On top of a robot car's mast sits a flange, 22 mm across, with four M3 holes on a 16 mm circle at front, rear, left and right. Your part bolts onto it and carries the line camera.

The camera has to look forward and down, 40 degrees from vertical, with its lens about 44 mm ahead of the mast's axis and 5 mm below the flange's top. Its board is 30 mm wide and 26 mm long. Two M3 holes, 24 mm apart, lie 3.5 mm from its upper edge. The lens's axis is 7.5 mm below the line of these holes, and its front is 15 mm from the board's front face. The board is 1.2 mm thick and stands off your part on 6 mm posts, whose M3 studs need nuts behind.

The camera weighs about 7 g. The real load is a finger: 20 N on the outer edge must not change the aim. Nobody should need to set the angle. 2,000 a year.

A pivot would let the aim drift, so the tilt is made into the part. One sheet of 1.5 mm 5052 aluminium is laser-cut and bent up by 40 degrees. The camera hangs under the rising half, square to it, and so looks 40 degrees off vertical.

The foot is 28 mm wide with a round end on the flange, four 3.4 mm holes and a 7 mm hole in the middle. The bend starts 14.5 mm ahead of the mast's axis, which brings the lens to its place.

The sloping plate is 37 mm wide and 30 mm long, so it covers the camera board. The two camera holes lie 25 mm up from the bend, which leaves room for their nuts. Two slots, 3 mm wide, lie between the holes and the bend.

A finger's 20 N acts about 35 mm from the flange's edge: 700 N mm on a modulus of 10.5 mm³ is 67 MPa. The alloy yields at about 190, so the angle stays.

CAD program (CadQuery, mm):

```python
"""Camera bracket.

x points forward, z up; the origin lies on the foot's underside where the bend starts, 14.5 mm ahead of the mast's axis.
"""

import math
import cadquery as cq

M3_CLEAR = 3.4
BEND_R = 1.5
FLANGE_PCD = 16
FLANGE_HOLES = [(FLANGE_PCD / 2, 0), (0, FLANGE_PCD / 2), (-FLANGE_PCD / 2, 0), (0, -FLANGE_PCD / 2)]
CAMERA_PLATE_T = 1.5
CAMERA_TILT = 40
CAMERA_FOOT_R, CAMERA_FOOT_L, CAMERA_FOOT_HOLE = 14, 14.5, 7
CAMERA_PLATE_W, CAMERA_PLATE_L, CAMERA_NECK = 37, 30, 1.5
CAMERA_HOLES = [(25, s * 12) for s in (-1, 1)]
CAMERA_SLOT, CAMERA_SLOT_W = ((5.5, 14), (10.5, 9)), 3


def camera_bracket_foot(thickness):
    return (
        cq.Workplane("XY")
        .moveTo(-CAMERA_FOOT_L / 2, 0)
        .rect(CAMERA_FOOT_L, 2 * CAMERA_FOOT_R)
        .extrude(thickness)
        .moveTo(-CAMERA_FOOT_L, 0)
        .circle(CAMERA_FOOT_R)
        .extrude(thickness)
        .moveTo(-CAMERA_FOOT_L, 0)
        .circle(CAMERA_FOOT_HOLE / 2)
        .cutThruAll()
        .pushPoints([(x - CAMERA_FOOT_L, y) for x, y in FLANGE_HOLES])
        .circle(M3_CLEAR / 2)
        .cutThruAll()
    )


def camera_bracket_plate(thickness):
    half = [(0, CAMERA_FOOT_R), (CAMERA_NECK, CAMERA_FOOT_R), (CAMERA_NECK, CAMERA_PLATE_W / 2), (CAMERA_PLATE_L, CAMERA_PLATE_W / 2)]
    neck_corners = cq.selectors.BoxSelector(
        (CAMERA_NECK - 0.1, -CAMERA_FOOT_R - 0.1, -1),
        (CAMERA_NECK + 0.1, CAMERA_FOOT_R + 0.1, thickness + 1),
    )
    plate = (
        cq.Workplane("XY")
        .polyline(half + [(x, -y) for x, y in reversed(half)])
        .close()
        .extrude(thickness)
        .edges("|Z and (>Y or <Y)")
        .fillet(2)
        .edges("|Z")
        .edges(neck_corners)
        .fillet(0.8)
    )
    plate = plate.cut(cq.Workplane("XY").pushPoints(CAMERA_HOLES).circle(M3_CLEAR / 2).extrude(thickness))

    (x0, y0), (x1, y1) = CAMERA_SLOT
    length = math.hypot(x1 - x0, y1 - y0) + CAMERA_SLOT_W
    slope = math.degrees(math.atan2(y1 - y0, x1 - x0))
    for s in (-1, 1):
        slot = (
            cq.Workplane("XY")
            .pushPoints([((x0 + x1) / 2, s * (y0 + y1) / 2)])
            .slot2D(length, CAMERA_SLOT_W, s * slope)
            .extrude(thickness)
        )
        plate = plate.cut(slot)
    return plate


width = 2 * CAMERA_FOOT_R
thickness = CAMERA_PLATE_T
angle = CAMERA_TILT
radius = BEND_R
axis_z = radius + thickness

foot = camera_bracket_foot(thickness)
bend = (
    cq.Workplane("YZ")
    .moveTo(0, thickness / 2)
    .rect(width, thickness)
    .revolve(angle, (0, axis_z), (-1, axis_z))
)
flange = camera_bracket_plate(thickness).rotate((0, 0, axis_z), (0, -1, axis_z), angle)

result = foot.union(bend).union(flange)
```
